The lifting cylinder of a tracked mover stands upside down, and this part carries it and feeds it oil. Datum: the middle of this part's underside; x across, y lengthwise, z up.

- Two 12 mm cross members of S355 carry it. Their facing sides are at y = ±69. Each has an arch at x = 0, 28 mm wide and 26.5 high.
- Through the rear arch (+y) comes a G1/4 burst valve with an 11 mm thread and an 18.5 mm seal face.
- The ram's foot, 60 mm across, stands on top. It has a 23.95 mm spigot, 10 long, with an O-ring 3.5 to 6.2 mm below the foot, a 10 mm oil bore, and four M8 threads at 45° on a 44 mm circle.
- Round the ram stands a steel guide tube of 135 mm outside diameter, which this part also holds.
- A belly plate lies flat underneath.

At 280 bar the ram presses down with 170 kN. We need 60 a year.

The part joins two S355 members and a steel tube, so I weld it in and make it of S355 too. The blank is laser-cut, 150 x 138 mm. It fills the 138 mm between the members and leaves 7.5 mm beyond the tube at each end for the weld.

The port lies in the plate's edge, and that settles the thickness. At 25 mm, a 21 mm spot face for the valve's seal leaves 2 mm above and below. Half the ram's force, 85 kN, leaves through the rear edge, of which the arch spares 122 mm: 28 MPa in shear. Bending is the harder test. As a bare beam across the 138 mm, with 85 kN acting 56 mm in from each edge, the plate takes 4.8 kN m. Less the pilot hole, that makes 350 MPa, and S355 this thick yields at 345. It holds because the guide tube, 161 mm high and welded on round both ends as far as the members, stiffens it: held along the tube's 135 mm circle, the plate sees about 260 MPa, or 300 with the pilot hole. That weld therefore carries load and must not be cut to a few tacks.

The mill cuts the pilot hole, port and screw holes. The 24 mm pilot hole is 16 deep for a 10 mm spigot, so a 6 mm chamber remains below it. The 6 mm oil way enters there, under the O-ring. Four M8 screws come from below, in counterbores 9 mm deep, so their heads stay clear of the belly plate.

The model, in CadQuery:

```python
"""Cylinder seat. The ram stands on it, and the oil goes through it."""

import math
import cadquery as cq

CLEAR = {2.5: 2.9, 3: 3.4, 4: 4.5, 5: 5.5, 6: 6.6, 8: 9, 10: 11, 12: 13.5}
KEEL_Z = 64
CROSS_Y = 75
CROSS_T = 12
BAY = 2 * CROSS_Y - CROSS_T
SEAT_L, SEAT_T, SEAT_PILOT, SEAT_PCD, SEAT_COUNTERBORE = 150, 25, (24, 16), 44, (15, 9)
PORT_Z, PORT_FACE, PORT_THREAD, PORT_DEPTH, OIL_WAY = KEEL_Z + SEAT_T / 2, BAY / 2 - 1, (13.16, 1.337), 13, 6  # G1/4, in the seat's rear edge


def ring_of(pcd, count, start=0):
    return [(pcd / 2 * math.cos(math.radians(start + 360 * k / count)), pcd / 2 * math.sin(math.radians(start + 360 * k / count))) for k in range(count)]


RAM_SCREWS = ring_of(SEAT_PCD, 4, 45)
PORT_PLANE = cq.Plane(origin=(0, PORT_FACE, PORT_Z - KEEL_Z), xDir=(1, 0, 0), normal=(0, 1, 0))
PORT_SPOT, PORT_DRILL, PORT_DRILLED = 21, 11.8, 16

seat = (
    cq.Workplane("XY")
    .box(SEAT_L, BAY, SEAT_T, centered=(True, True, False))
    .faces(">Z").workplane()
    .hole(SEAT_PILOT[0], SEAT_PILOT[1])
    .faces(">Z").edges("%CIRCLE").chamfer(1)
    .faces("<Z").workplane(origin=(0, 0, 0))
    .pushPoints(RAM_SCREWS)
    .cboreHole(CLEAR[8], SEAT_COUNTERBORE[0], SEAT_COUNTERBORE[1])
)

seat = seat.cut(cq.Workplane(PORT_PLANE).circle(PORT_SPOT / 2).extrude(5))
for d, depth in ((PORT_THREAD[0], PORT_DEPTH), (PORT_DRILL, PORT_DRILLED), (OIL_WAY, PORT_FACE)):
    seat = seat.cut(cq.Workplane(PORT_PLANE).circle(d / 2).extrude(-depth))

result = seat
```
